Couple a servo to the 8 mm shaft that twists a robot's hand. The servo's horn is 20.5 mm across, with four M2 threads on a 16 mm circle, and it turns inside a 21.5 mm hole that reaches 3 mm beyond the horn's face. The shaft begins 3 mm from that face and has a 2.5 mm cross hole 9 mm from it. The torque is 1.35 N m in steady use and 4.1 N m at the servo's stall, in both directions, without play. Production needs 50 a year.

A reversing torque without play calls for a cross pin rather than a set screw. The hub is turned from aluminium: a flange of 20.5 x 3 mm, which clears the surrounding hole by 0.5 mm, and a boss of 12 mm that ends 15 mm from the horn.

The boss can't be thicker, because the M2 screw heads come within 0.1 mm of it. The bore is reamed to 8.03 mm and holds the shaft over 12 mm. The pin's hole is reamed to 2.48 mm, so a 2.5 mm pin presses in. Each 2 mm wall then carries 4.1 / (2 x 0.005) = 410 N on 5 mm², or 82 MPa, which the alloy stands even at stall.

The model, in build123d:

```python
"""Wrist hub."""

import math
from build123d import *

CLEAR = {2: 2.4, 2.5: 2.9, 3: 3.4, 4: 4.5, 5: 5.5, 6: 6.6, 8: 9}
PIN_PRESS, SLIP = 0.02, 0.03  # of a pin in metal; of a bore that slides on
LEAD = 0.4  # chamfer of bores and shaft ends
SMALL_SERVO = 28.5, 11.25, 35.25, 34, 20.5, 3, 16, 2
TWIST_Z = -388
WRIST_SHAFT_D = 8
WRIST_PINS_Z = (-516, -400)
WRIST_PIN_D = 2.5
WRIST_HUB = [(20.5, 0, 3), (12, 3, 15)], [(WRIST_SHAFT_D + SLIP, 0, 15)]
ADD = Mode.ADD
CUT = Mode.SUBTRACT
LOW = (Align.CENTER, Align.CENTER, Align.MIN)
FAR = 400
ALL = (-FAR, FAR)


def cos(degrees):
    return math.cos(math.radians(degrees))


def sin(degrees):
    return math.sin(math.radians(degrees))


def polar(d, count, start=45, x=0, y=0):
    return [(x + d / 2 * cos(start + k * 360 / count), y + d / 2 * sin(start + k * 360 / count)) for k in range(count)]


def spot(axis, point, level):
    """A point in space from its level along an axis and its two other coordinates, in the order x, y, z."""
    a, b = point
    return {"x": (level, a, b), "y": (a, level, b), "z": (a, b, level)}[axis]


def unit(axis, sign=1):
    return spot(axis, (0, 0), sign)


def bosses(d, points, span, axis="z", mode=ADD):
    """Cylinders along an axis, between two levels."""
    with Locations(*[Plane(spot(axis, p, min(span)), z_dir=unit(axis)).location for p in points]):
        Cylinder(d / 2, abs(span[1] - span[0]), align=LOW, mode=mode)


def holes(d, points, span=ALL, axis="z"):
    bosses(d, points, span, axis, CUT)


def outline(points, radius=0):
    """A polygon; a third number at a corner, or else radius, rounds it."""
    with BuildSketch() as sketch:
        with BuildLine():
            Polyline(*[p[:2] for p in points], close=True)
        make_face()
        for p in points:
            if r := p[2] if len(p) > 2 else radius:
                fillet(sketch.vertices().sort_by_distance((*p[:2], 0))[0], r)
    return sketch.sketch


def contour(steps, lead):
    """(radius, z) along a row of (diameter, z from, z to), with lead-ins at both ends: lead is negative in a bore."""
    points = [(d / 2, z) for d, *span in steps for z in span]
    (r0, z0), (r1, z1) = points[0], points[-1]
    return [(r0 - lead, z0), (r0, z0 + abs(lead)), *points[1:-1], (r1, z1 - abs(lead)), (r1 - lead, z1)] if lead else points


def turned(outside, bore=(), lead=LEAD):
    """Revolves a turned piece about z."""
    inner = contour(bore, -lead) if bore else [(0, outside[0][1]), (0, outside[-1][2])]
    revolve(Plane.XZ * outline(contour(outside, lead) + inner[::-1]), Axis.Z)


with BuildPart() as hub:
    turned(*WRIST_HUB)
    holes(CLEAR[2], polar(SMALL_SERVO[6], 4))
    holes(WRIST_PIN_D - PIN_PRESS, [(0, TWIST_Z - SMALL_SERVO[5] - WRIST_PINS_Z[1])], axis="y")

result = hub.part
```
